One of the two long members of a rolling base that carries a patient lift. Measure x from the foot caster posts' axis toward the head, y out from the midline and z from the floor.

The rail starts on the flat of a 60 mm caster post at x 26, y 350, and ends centred at y 285 on a cross tube's face at x 1,685. Both cross tubes are 80 mm high and centred at z 166. The other one meets the rail's inner face, y 335, at x 486. The lift's 20 mm axle sits in the rail at x 551, z 151, in line with the opposite rail, and presses down with up to 2 kN. A roller track lies on the inner face, there at y 270, from x 1,507 to 1,622. The base is painted and wiped with disinfectant; 120 are needed a year.

The two ends lie 65 mm apart sideways, so the rail has to step inward between the axle and the roller track. I bend it from one length of 30 × 80 × 3 mm S235 tube. A mitred joint would add two welds that could pull the axle's seat out of line.

The 80 mm height matches the cross tubes, and the 30 mm width puts the inner face at 335. Two 20 degree bends of 250 mm radius make the step. The first begins near x 636, so the cross tube and axle meet straight tube, and so does the track.

With 2 kN at the axle and supports 1,700 mm apart, the moment is 2,000 × 551 × 1,149 / 1,700 = 745 N m. That is about 80 MPa at the axle hole. The 20 mm seat is reamed through the welded base, so both rails line up. The ends are closed by welding, so a 7 mm hole underneath vents the tube.

The part in FreeCAD (millimetres):

```python
"""Near rail. The origin is the middle of its foot end, at x 26, y 350, z 166 of the base; here y points in toward the midline."""

import math
import FreeCAD as App
import Part
from FreeCAD import Vector

VENT = 7  # vent of a closed tube
RAIL = (30, 80, 3)
BASE_L = 1700
RAIL_Z, FOOT_CROSS_X = 166, 486
STEP, STEP_X, STEP_R, STEP_ANGLE = 65, 680, 250, 20  # the rails step in toward the head
POST_FLAT = 26
RAIL_L = BASE_L - POST_FLAT - RAIL[0] / 2
PIVOT_X, LOW_Z = 551, 151
AXLE_D = 20


def rounded_rectangle(wide, high, radius):
    """A closed outline in the YZ plane, centred on the origin."""
    y, z = wide / 2 - radius, high / 2 - radius
    arcs = []
    for cy, cz, start in [(y, z, 0), (-y, z, 90), (-y, -z, 180), (y, -z, 270)]:
        angles = [math.radians(start + a) for a in (0, 45, 90)]
        arcs.append([Vector(0, cy + radius * math.cos(a), cz + radius * math.sin(a)) for a in angles])
    edges = []
    for i, arc in enumerate(arcs):
        edges.append(Part.Arc(*arc).toShape())
        edges.append(Part.makeLine(arc[2], arcs[(i + 1) % 4][0]))
    return Part.Wire(edges)


def rail_line():
    angle = math.radians(STEP_ANGLE)
    ramp = STEP_X - POST_FLAT
    ramp_end = ramp + STEP / math.tan(angle)
    lead = STEP_R * math.tan(angle / 2)  # from a corner to the ends of its bend
    along = Vector(lead * math.cos(angle), lead * math.sin(angle), 0)
    to_mid = Vector(STEP_R * math.sin(angle / 2), -STEP_R * math.cos(angle / 2), 0)

    a1 = Vector(ramp - lead, 0, 0)
    a2 = Vector(ramp, 0, 0) + along
    a_mid = a1 + Vector(0, STEP_R, 0) + to_mid
    b1 = Vector(ramp_end, STEP, 0) - along
    b2 = Vector(ramp_end + lead, STEP, 0)
    b_mid = b2 - Vector(0, STEP_R, 0) - to_mid

    return Part.Wire([
        Part.makeLine(Vector(0, 0, 0), a1),
        Part.Arc(a1, a_mid, a2).toShape(),
        Part.makeLine(a2, b1),
        Part.Arc(b1, b_mid, b2).toShape(),
        Part.makeLine(b2, Vector(RAIL_L, STEP, 0)),
    ])


wide, high, wall = RAIL
path = rail_line()
outside = path.makePipeShell([rounded_rectangle(wide, high, 2 * wall)], True, False)
inside = path.makePipeShell([rounded_rectangle(wide - 2 * wall, high - 2 * wall, wall)], True, False)
rail = outside.cut(inside)

axle = Part.makeCylinder(AXLE_D / 2, wide, Vector(PIVOT_X - POST_FLAT, -wide / 2, LOW_Z - RAIL_Z), Vector(0, 1, 0))
vent = Part.makeCylinder(VENT / 2, wall, Vector(FOOT_CROSS_X, 0, -high / 2))
rail = rail.cut(axle).cut(vent)

result = rail.removeSplitter()
Part.show(result)
```
